Four sheet fairings cover the outer side of a ride's left engine pod. They need one common support. Six a year.

Datum: the pod's pivot, y aft and z up, in a plane 120 mm outside the pod's frame. Two hexagonal standoffs end in that plane, at y = -508 and y = -150, both at z = 0, each with an M8 thread. Two ducts run behind it, above and below the standoffs, and come within 1.8 mm of the plane.

The fairings lie flat against your piece from outside. Each has two M4 screws, at (y, z): (-462, 99), (-365, 90); (-232, 70), (-127, 31); (-440, -110), (-365, -110); (-241, -102), (-109, -99). Two fairings have louvres, so what is behind them can be seen. A visitor may push with 100 N at any screw.

The ducts leave no room behind the plane and the fairings none in front, so the support is one flat plate with nothing proud on either face. Its M8 holes are countersunk to 18 mm, which sinks the heads flush.

A strip 50 mm wide runs from y = -522 to y = -86 and takes both standoffs. From it an arm 22 mm wide reaches to each of the eight screw points. The farthest screws lie 85 mm out from the strip. A push of 100 N there gives 8.5 N m; at 6.35 mm thick the arm has 148 mm³, so 57 MPa.

The plate is 6061-T6, laser-cut. Its thickness gives the M4 screws 6.35 mm of thread, so no nuts are needed near the ducts. Black paint makes it recede behind the louvres.

CAD program (OpenSCAD, mm):

```openscad
// Fairing carrier. x and y are the brief's y and z, from the pod's pivot; z = 0 is the plane where the standoffs end, and z points outward.

$fn = 96;

T6 = 6.35;
CLEAR_M8 = 9;  // clearance hole
STANDOFF_Y = [-508, -150];
CARRIER_SINK = 18;
CARRIER_Y = [-522, -86];
CARRIER_W = 50;
FAIRING_SCREWS = [
    [-462, 99], [-365, 90],      // upper nose
    [-232, 70], [-127, 31],      // upper tail
    [-440, -110], [-365, -110],  // lower nose
    [-241, -102], [-109, -99],   // lower tail
];
FILLET = 5;
eps = 0.01;

module outline() {
    translate([CARRIER_Y[0], -CARRIER_W / 2])
        square([CARRIER_Y[1] - CARRIER_Y[0], CARRIER_W]);
    for (p = FAIRING_SCREWS)
        translate([p[0], p[1] / 2])
            square([22, abs(p[1]) + 22], center = true);
}

module rounded_outline() {
    // outer corners, then inner corners
    offset(r = FILLET) offset(delta = -FILLET)
        offset(r = -FILLET) offset(delta = FILLET)
            outline();
}

module countersunk_hole(d, sink_d) {
    depth = (sink_d - d) / 2;  // 90 degree countersink
    translate([0, 0, -eps])
        cylinder(d = d, h = T6 + 2 * eps);
    translate([0, 0, T6 - depth])
        cylinder(r1 = d / 2, r2 = sink_d / 2 + eps, h = depth + eps);
}

difference() {
    linear_extrude(height = T6)
        difference() {
            rounded_outline();
            for (p = FAIRING_SCREWS)
                translate(p) circle(d = 4);
        }
    for (y = STANDOFF_Y)
        translate([y, 0, 0])
            countersunk_hole(CLEAR_M8, CARRIER_SINK);
}
```
